This pinion sits on a servo motor and drives one of three gears that share a shaft line in a robot's elbow. Distances run from the motor's flange face.

- Motor shaft: 24 mm, from a shoulder at 8 to its end at 40, with an 8 mm key and an M8 thread in the end.
- Driven gear: 64 teeth, module 2, 20°, from 58 to 76; centres 96 mm apart.
- The two other gears pass 30 mm from the pinion's axis, at 24 to 42 and at 96 to 114.
- A ball bearing, 45 x 58 x 7, goes onto the pinion first and slides with it into the case floor, where it lies at 123 to 130. Its inner ring turns against the load.
- Peak torque 28.75 N m, up to 4,000 rpm, in grease.
- Backlash 0.2 mm, 0.12 of it in the driven gear; flanks are not ground after hardening.
- 400 a year.

The teeth sit beyond the end of the motor's shaft, so the pinion becomes a long sleeve with a second support in the case floor. Without that bearing, 28.75 / 0.032 = 900 N of tooth force would hang 59 mm out on the motor's shaft.

With 96 mm centres and 64 teeth opposite, it has 32 teeth. They run from 57 to 77, 1 mm past the gear at each end. Two necks, 47 and 48 mm thick, let the other gears pass with 6 mm to spare.

The bore is 24 mm with a keyway up to 41, then 35 mm to the far end, so that a washer and screw can go in and clamp it to the shaft. At least 5 mm of wall remains.

It is turned from 16MnCr5 bar, broached, hobbed with 0.08 mm of thinning and case-hardened. Bore and bearing seat are ground; the seat is 45.01 mm for a light press.

The model, in build123d:

```python
"""Bend pinion."""

import math
from collections import namedtuple
from build123d import *

Teeth = namedtuple("Teeth", "module count start end thinned")  # thinned: what comes off each tooth for play
Round = namedtuple("Round", "outside inside", defaults=((),))  # contours of (diameter, z), z rising
Bearing = namedtuple("Bearing", "name bore outside width")
Motor = namedtuple("Motor", "square flange pilot circle screw shaft reach key stator brake cap length socket", defaults=(26,))
KEY_RISE = {6: 2.5, 8: 3, 10: 3}  # DIN 6885: how far a key of that width stands out of its shaft
CENTRE = (0, 0)
EDGE = 0.5
SNUG = 0.02
PINION_THINNED = 0.08
WHEEL_THINNED = 0.12
PRESSURE_ANGLE = 20


def polar(radius, angle, at=CENTRE):
    return at[0] + radius * math.cos(math.radians(angle)), at[1] + radius * math.sin(math.radians(angle))


def oblong(u0, v0, u1, v1, radius=0):
    return [(u0, v0, radius), (u1, v0, radius), (u1, v1, radius), (u0, v1, radius)]


def steps(start, *lands, bore=False):
    """The contour of a shaft or bore from lands (diameter, end), with each outer edge chamfered."""
    way, points = -1 if bore else 1, []
    for k, (d, end) in enumerate(lands):
        before, after = (min(EDGE, way * (d - lands[n][0]) / 4) if 0 <= n < len(lands) else EDGE for n in (k - 1, k + 1))
        points += [(d - 2 * way * before, start), (d, start + before)] if before > 0 else [(d, start)]
        points += [(d, end - after), (d - 2 * way * after, end)] if after > 0 else [(d, end)]
        start = end
    return points


def bores(start, *lands):
    return steps(start, *lands, bore=True)


def tip(teeth):
    return teeth.module * (teeth.count + 2)


SMALL = Motor(square=130, flange=12, pilot=110, circle=145, screw=8, shaft=24, reach=40, key=8, stator=112, brake=155, cap=80, length=192)
MOTOR_SHOULDER = 8
CENTRE_BEARING = Bearing("ball bearing 6820 C3", 100, 125, 13)
PINION_BEARING = Bearing("ball bearing 6809 C3", 45, 58, 7)
CARTRIDGE_BEARING = Bearing("angular contact bearing 7008, matched for light preload", 40, 68, 15)


def grip(bearing):
    """The interference of the one ring that turns against its load (k5, M6). The other slides into an H7 bore or onto an h6 shaft, between shoulders.
    A matched pair keeps its preload only on a js4 shaft, where its nut holds it."""
    return SNUG / 10 if bearing == CARTRIDGE_BEARING else SNUG if bearing == CENTRE_BEARING else SNUG / 2


def journal(bearing):
    return bearing.bore + grip(bearing)


WRIST_MOTOR_SEAT = 128
CASE_FLOOR = 250
TWIST_TEETH, BEND_TEETH, ROLL_TEETH = (Teeth(2, 64, start, start + 18, WHEEL_THINNED) for start in (152, 186, 224))
TWIST_PINION_TEETH, BEND_PINION_TEETH, ROLL_PINION_TEETH = (
    Teeth(2, 32, gear.start - 1 - WRIST_MOTOR_SEAT, gear.end + 1 - WRIST_MOTOR_SEAT, PINION_THINNED) for gear in (TWIST_TEETH, BEND_TEETH, ROLL_TEETH))
PINION_NOSE = CASE_FLOOR + 1  # the roll and bend pinions reach into bearings in the gear case's floor


def pinion_blank(motor, teeth, neck=(), nose=()):
    """From the motor's flange face; neck and nose are the lands before and behind the teeth. The keyed bore ends in a wider one for the end washer."""
    lands = [*(neck or [(motor.shaft + 23, teeth.start)]), (tip(teeth), teeth.end), *nose]
    return Round(steps(MOTOR_SHOULDER, *lands), bores(MOTOR_SHOULDER, (motor.shaft, motor.reach + 1), (motor.shaft + 11, lands[-1][1])))


NOSE_START = PINION_NOSE - WRIST_MOTOR_SEAT
NOSE = (48, NOSE_START), (journal(PINION_BEARING), NOSE_START + PINION_BEARING.width)
ROLL_PINION, BEND_PINION = (pinion_blank(SMALL, teeth, nose=NOSE) for teeth in (ROLL_PINION_TEETH, BEND_PINION_TEETH))


def closed(bends):
    """The face inside a chain of corners (one point) and arcs (three), joined by lines."""
    edges = []
    for here, following in zip(bends, bends[1:] + bends[:1]):
        if len(here) == 3:
            edges.append(Edge.make_three_point_arc(*here))
        if (following[0] - here[-1]).length > 1e-6:
            edges.append(Edge.make_line(here[-1], following[0]))
    return Face(Wire(edges))


def outline(corners):
    """A polygon of (u, v) or (u, v, corner radius)."""
    points, bends = [Vector(c[0], c[1]) for c in corners], []
    for k, (here, corner) in enumerate(zip(points, corners)):
        if len(corner) < 3 or not corner[2]:
            bends.append([here])
            continue
        back, ahead = (points[k - 1] - here).normalized(), (points[(k + 1) % len(points)] - here).normalized()
        half = math.acos(back.dot(ahead)) / 2
        run, sag = corner[2] / math.tan(half), corner[2] / math.sin(half) - corner[2]
        bends.append([here + back * run, here + (back + ahead).normalized() * sag, here + ahead * run])
    return closed(bends)


def turned(shape):
    """Revolves the section between a piece's outer and inner contours."""
    inside = list(shape.inside)
    if not inside or inside[0][0] == 0:
        inside.insert(0, (0, shape.outside[0][1]))
    if inside[-1][0] == 0:
        inside.append((0, shape.outside[-1][1]))
    revolve(Plane.XZ * outline([(d / 2, z) for d, z in shape.outside + inside[::-1]]), Axis.Z)


def half_tooth(module, count, radius, backlash):
    """Half the angle that an involute tooth spans at that radius."""
    pitch_radius, pressure = module * count / 2, math.radians(PRESSURE_ANGLE)
    roll = math.acos(min(1, pitch_radius * math.cos(pressure) / radius))
    return math.degrees((math.pi * module / 2 - backlash) / (2 * pitch_radius) + math.tan(pressure) - pressure - math.tan(roll) + roll)


def flanks(teeth, hub=False):
    """Three points on each flank of a gear or spline, or of the grooves in a splined hub."""
    module, count = teeth[:2]
    radii = [module * (count / 2 + height) for height in ((-0.9, 0.1, 1.15) if hub else (-1.25, 0, 1.02))]
    angles = [half_tooth(module, count, radius, 0 if hub else teeth.thinned) for radius in radii]
    return [[polar(radius, 360 * k / count + side * angle) for radius, angle in zip(radii, angles)][::-side] for k in range(count) for side in (-1, 1)]


def hobbed(teeth):
    gaps = Face(Wire.make_circle(tip(teeth) / 2 + 1), [closed([[Vector(*p) for p in flank] for flank in flanks(teeth)]).outer_wire()])
    extrude(Plane.XY.offset(teeth.start) * gaps, teeth.end - teeth.start, dir=(0, 0, 1), mode=Mode.SUBTRACT)


def keyway_top(shaft, key):
    return shaft / 2 + KEY_RISE[key] + 0.3


def keyway(shaft, key, start, end):
    extrude(Plane.XY.offset(start) * outline(oblong(0, -key / 2, keyway_top(shaft, key), key / 2)), end - start, mode=Mode.SUBTRACT)


blank = BEND_PINION
motor = SMALL
teeth = BEND_PINION_TEETH

with BuildPart() as pinion:
    turned(blank)
    keyway(motor.shaft, motor.key, MOTOR_SHOULDER, motor.reach + 1)
    hobbed(teeth)

result = pinion.part
```
